- Purpose: the stationary rack of a telescopic guide. A pinion rolls along it and keeps a shuttle at half the travel of a sliding bar.
- Datum: the pinion's axis with the shuttle centred, and the front face of the upright backbone behind it.
- Pinion: module 1.5, 18 teeth cut 0.12 mm thin, 20°, face from 3 to 14 mm in front of the backbone. The rack meshes above it. The shuttle's screw holes let the pinion's axis sit up to 0.25 mm high or low.
- Travel: ±265 mm, up to ±278 mm in an overrun.
- Room: guide blocks pass 28 mm above the axis. The backbone is 10 mm thick and can be reached from behind, except within 115 mm of the middle, where a carriage lies against it.
- Load: about 20 N, to move a 2 kg shuttle.
- Light running without adjustment; oil mist, greased.
- 60 a year.

The pinion's pitch radius is 13.5 mm, which puts the rack's pitch line 13.5 mm above the axis. A rack 15 mm high then ends at 27 mm, 1 mm under the passing blocks.

Its length is 127 pitches, 598.5 mm. That reaches 21 mm beyond the pinion's axis even in an overrun.

With 20 N on module 1.5 teeth, strength is no issue. The rack is bright C45 flat bar, 12 mm wide, and needs no grinding. Cutting the teeth into one edge frees the drawing stresses and bows the bar, so it is stress-relieved first, and straightened afterwards until its back is true within 0.1 mm. Nine of the pinion's 11 mm are in mesh. The tooth gaps are cut 0.12 mm over their nominal width and the pinion's teeth are as much under theirs, so the mesh binds only when rack and pinion stand 0.24 / (2 × tan 20°) = 0.33 mm too close. The rack's M5 screws in 5.5 mm holes allow 0.25 mm of that and the shuttle's screws another 0.25 mm, which together could jam it. The rack is therefore pushed up against its screws, away from the pinion, while they are tightened. The 0.33 mm is then left for the parts' tolerances, the mesh runs free without further setting, and 0.75 mm remains under the blocks.

Four M5 threads at ±140 and ±260 mm take screws from behind the backbone. They sit 6 mm from the rack's back edge and leave about 3 mm below the tooth roots.

CAD program (CadQuery, mm):

```python
"""Fixed rack, drawn with its teeth up. In place they point down: y runs down from the back edge, 27 above the pinion's axis, and z to the rear from the front face, 12 in front of the backbone."""

from math import pi, radians, tan
import cadquery as cq

MODULE = 1.5
RACK_TEETH = 127
RACK_W = 12
RACK_H = 15
BACKLASH = 0.12


def mirrored(half):
    return [(-x, z) for x, z in reversed(half)] + half


FIXED_RACK_X = (-260, -140, 140, 260)
PRESSURE_ANGLE = radians(20)
RACK_L = round((RACK_TEETH - 1) * pi * MODULE + pi * MODULE, 1)
FIXED_RACK_SCREW = 5  # tapped through

gap = pi * MODULE / 2 + BACKLASH
half = [(gap / 2 + h * MODULE * tan(PRESSURE_ANGLE), RACK_H + (h - 1) * MODULE) for h in (-1.25, 1)]
gaps = [
    ((i - (RACK_TEETH - 1) / 2) * pi * MODULE + x, y)
    for i in range(RACK_TEETH)
    for x, y in mirrored(half)
]

bar = (
    cq.Workplane("XY")
    .polyline([(-RACK_L / 2, 0), (-RACK_L / 2, RACK_H), *gaps, (RACK_L / 2, RACK_H), (RACK_L / 2, 0)])
    .close()
    .extrude(RACK_W)
    .faces(">Z")
    .workplane(origin=(0, 0, RACK_W))
    .pushPoints([(x, RACK_W / 2) for x in FIXED_RACK_X])
    .hole(FIXED_RACK_SCREW)
)

result = bar
```
